This ring grips the cable of an outdoor connector and closes a rubber seal round it, while a nut turns outside it. Measured from the housing's rear face, the rim has eight notches, 2.6 mm wide and 1.2 mm deep, between Ø12.3 and Ø14; the seal reaches back 7.9 mm, narrowing from Ø12.6 to Ø11.8; and the nut's 16° cone, Ø14.2 at 6.8 mm and Ø13.0 at 9 mm when loose, advances 5.8 mm and carries saw teeth that need a gap to drop into every 45°. Jackets from Ø7.0 to 8.8 mm must pass when it is loose and be held against 80 N and twist when it is tight; make 2,000,000 a year, for −40 to 85 °C.

The nut may turn but the rubber may not, so eight dogs, 2.4 mm wide, key this ring to the housing. It is moulded in PA6 V0, which bends and slides on the nut. The pocket opens forward and the jaws open rearward, so it draws from a two-plate mould with no undercut.

Eight fingers, 0.7 mm thick, rise from a ring 1.3 mm long. The cone moves their ends in by 5.8 × 0.28 = 1.6 mm, and the jaws close from Ø9.0 to about Ø6.4, enough to bite a Ø7.0 jacket.

Over the 7.7 mm from ring to cone contact, the strain is 1.5 × 0.7 × 1.6 / 7.7² = 2.8% as a flat leaf, and more with the finger's curve. The fingers may take a set on thin cable, which is accepted for one closing.

The gaps widen from 1.0 to 1.8 mm toward the tips, because closing uses up about 1.2 mm there.

The model, in build123d:

```python
"""Claw ring. Keyed to the housing, so that the nut slides on it. The fingers close the seal, and their jaws grip the jacket behind it."""

from build123d import *

GRIP_L = 16.5
THREAD_D = 16
THREAD_END, KEY_H, KEY_W = 26.3, 1.2, 2.4  # notches in the rim keep the claw ring from turning
HOUSING_END = THREAD_END + KEY_H
SEAL_SEAT_D = 12.2
NUT_GAP = 5.8
NUT_DEPTH, CONE_D, CONE_END, CABLE_HOLE_D = 12, 14.2, 20.5, 9.4
CONE_SLOPE = (CONE_D - CABLE_HOLE_D) / 2 / (CONE_END - NUT_DEPTH)
NUT_X = GRIP_L + NUT_GAP
CLAW_D, CLAW_L, CLAW_RING, FINGERS, FINGER_T, FINGER_GAP = 13.8, 9.5, 1.3, 8, 0.7, (1, 1.8)
JAW_X = 7.9
JAW_D = 9
KNUCKLE_X = 9
KNUCKLE_R = CONE_D / 2 - (HOUSING_END + KNUCKLE_X - NUT_X - NUT_DEPTH) * CONE_SLOPE  # the loose nut just touches here
CLAW_BORE_R, POCKET_END_R = CLAW_D / 2 - FINGER_T, KNUCKLE_R - FINGER_T + 0.05


def outline(points, plane=Plane.XY):
    """A closed sketch through the points."""
    with BuildSketch(plane) as sketch:
        with BuildLine():
            Polyline(*points, close=True)
        make_face()
    return sketch.sketch


def turned(profile, angle=360, middle=180):
    """A profile revolved about X; middle is counted from +Y toward +Z."""
    with BuildPart() as body:
        revolve(outline(profile).rotate(Axis.X, middle - angle / 2), Axis.X, angle)
    return body.part


def around(shape, count):
    """A circular pattern about X."""
    return [shape.rotate(Axis.X, 360 * i / count) for i in range(count)]


def keys(width, height):
    """Tapered dogs, one under each finger, from the housing's rear face at x = 0 toward -X, into its notches."""
    with BuildPart() as key:
        extrude(outline([(0, -width / 2), (0, width / 2), (-height, width / 2 - 0.1), (-height, 0.1 - width / 2)],
                        Plane.XZ.offset(-SEAL_SEAT_D / 2 + 1)), THREAD_D / 4, dir=(0, 1, 0))
    return around(key.part, FINGERS)


def claw_pocket():
    """The seal's room, up to the jaws."""
    return turned([(-KEY_H, 0), (-KEY_H, CLAW_BORE_R + 0.1), (0, CLAW_BORE_R), (JAW_X, POCKET_END_R), (JAW_X, 0)])


r, (root, tip) = CLAW_D / 2, FINGER_GAP
with BuildPart() as gap:
    extrude(outline([(CLAW_RING, -root / 2), (CLAW_L, -tip / 2), (CLAW_L, tip / 2), (CLAW_RING, root / 2)], Plane.XZ), CLAW_D, dir=(0, 1, 0))
    fillet(gap.edges().filter_by(Axis.Y).group_by(Axis.X)[0], 0.4)
with BuildPart() as claw:
    add(keys(KEY_W, KEY_H - 0.1))
    Cylinder(r, CLAW_L, rotation=(0, 90, 0), mode=Mode.INTERSECT)
    add(turned([(0, 0), (0, r), (KNUCKLE_X, KNUCKLE_R), (CLAW_L, KNUCKLE_R - 0.3),
                (CLAW_L, JAW_D / 2 + 0.5), (JAW_X, JAW_D / 2), (JAW_X, 0)]))
    add(claw_pocket(), mode=Mode.SUBTRACT)
    add(around(gap.part.rotate(Axis.X, 180 / FINGERS), FINGERS), mode=Mode.SUBTRACT)

result = claw.part
```
